- Joins shaft, magnet ring and propeller in a drone's outrunner motor. It turns at up to 21,000 rpm with 0.3 N m.
- Datum: motor's foot, z up the shaft. Sizes in mm.
- Shaft: 5.02 in diameter where it is gripped, with a collar facing up at z = 15.2.
- Steel ring: 33.3 outside, 30.9 bore, from z = 6 to 15. It hangs from this part and must run true, as the air gap is 0.23.
- In the ring: 14 magnets, 19° wide and 1.2 thick, from z = 6.6 to 13.6. They need even spacing and equal height while their glue sets.
- The fixed coils reach z = 15.8 and need air.
- The propeller's 13.5 hub sits on top at z = 19.7, clamped by a nut that pulls down to the collar.
- 12,000 a year.

With a 0.23 mm air gap, concentricity comes first. The cap is turned from 7075-T6, with its dome, shaft bore and ring spigot cut in one chucking; milling opens the rest.

The 5 mm bore presses on the 5.02 mm shaft over about 4.2 mm, down to the collar, so the nut's clamping runs straight through the hub. The spigot is 30.98 mm, a 0.08 mm press in the ring.

Its lower face, at z = 13.6, sets the magnets' height. Below that it ends in 14 teeth 1.5 mm long. The gaps between them are 19.3° wide, so they space the 19° magnets.

Six windows cool the coils and leave spokes 2.2 mm wide and 1.6 mm thick. At 0.3 N m each carries 0.3 / (6 × 0.0146) = 3.4 N at its outer end. Over 7.4 mm that bends it with about 20 MPa, which 7075 bears easily. The cap's underside clears the coils by 1.5 mm.

The part in build123d (millimetres):

```python
"""Bell cap."""

import math
from build123d import *

EDGE = 0.3
BELL_D, RING_Z, RING_H = 33.3, 6, 9
RING_BORE = 30.9  # the wall carries the magnets' flux from pole to pole
MAGNETS = 14
MAGNET_ARC = 19
SPIGOT_H, CAP_BORE, CAP_ROUND, CAP_RIM_Z, CAP_HUB_D, CAP_TOP = 1.4, 29.3, 3, 18.9, 12.5, 19.7
COMB_H, COMB_PLAY = 1.5, 0.3  # the spigot ends in teeth that space the magnets, with this play in degrees
CAP_POCKET_Z, CAP_NECK_D, CAP_NECK_Z = 17.3, 8.5, 15.2
SPOKES, SPOKE_W, WINDOW_IN, WINDOW_OUT, WINDOW_R = 6, 2.2, 7.2, 14.6, 1.6
SHAFT_D = 5
RING_PRESS = 0.08
CAP_Z = RING_Z + RING_H
COMB_Z = CAP_Z - SPIGOT_H - COMB_H


def bend(before, p, after, r):
    """Start, middle and end of the arc that rounds the corner p."""
    a, b = (before - p).normalized(), (after - p).normalized()
    half = math.radians(a.get_angle(b)) / 2
    run = r / math.tan(half)
    return (p + a * run, p + (a + b).normalized() * (r / math.sin(half) - r), p + b * run) if run > 1e-6 else (p,)


def outline(corners, radius=0):
    """A face through corners (x, y) or (x, y, radius), each rounded by its radius."""
    points = [Vector(*c[:2]) for c in corners]
    arcs = [bend(points[k - 1], points[k], points[(k + 1) % len(points)], c[2] if len(c) > 2 else radius) for k, c in enumerate(corners)]
    edges = [Edge.make_three_point_arc(*arc) for arc in arcs if len(arc) == 3]
    edges += [Edge.make_line(arcs[k - 1][-1], arc[0]) for k, arc in enumerate(arcs)]
    face = Face(Wire(edges))
    return face if face.normal_at().Z > 0 else -face


def turned(profile):
    """The half section (radius, z) of a round piece, ready to revolve."""
    return Plane.XZ * outline(profile)


def cap_window():
    with BuildSketch() as window:
        Circle(WINDOW_OUT)
        Circle(WINDOW_IN, mode=Mode.SUBTRACT)
        apex, half = SPOKE_W / 2 / math.sin(math.pi / SPOKES), math.tan(math.pi / SPOKES)
        add(outline([(apex, 0), (apex + BELL_D, BELL_D * half), (apex + BELL_D, -BELL_D * half)]), mode=Mode.INTERSECT)
        fillet(window.vertices(), WINDOW_R)
    return window.face()


bore, spigot, foot = SHAFT_D / 2, (RING_BORE + RING_PRESS) / 2, COMB_Z
section = [(bore, CAP_NECK_Z), (CAP_NECK_D / 2, CAP_NECK_Z), (CAP_NECK_D / 2, CAP_POCKET_Z), (CAP_BORE / 2, CAP_POCKET_Z), (CAP_BORE / 2, foot),
           (spigot - EDGE, foot), (spigot, foot + EDGE), (spigot, CAP_Z), (BELL_D / 2, CAP_Z), (BELL_D / 2, CAP_RIM_Z, CAP_ROUND),
           (CAP_HUB_D / 2 + CAP_TOP - CAP_RIM_Z, CAP_RIM_Z), (CAP_HUB_D / 2, CAP_TOP), (bore, CAP_TOP)]
window = cap_window()
with BuildPart() as cap:
    revolve(turned(section), Axis.Z)
    with BuildSketch():
        with PolarLocations(0, SPOKES):
            add(window)
    extrude(amount=CAP_TOP, mode=Mode.SUBTRACT)
    with BuildSketch(Plane.XY.offset(COMB_Z)):
        with PolarLocations(0, MAGNETS):
            add(outline([(0, 0), *[tuple(Vector(BELL_D, 0).rotate(Axis.Z, way * (MAGNET_ARC + COMB_PLAY) / 2))[:2] for way in (-1, 1)]]))
    extrude(amount=COMB_H, mode=Mode.SUBTRACT)

result = cap.part
```
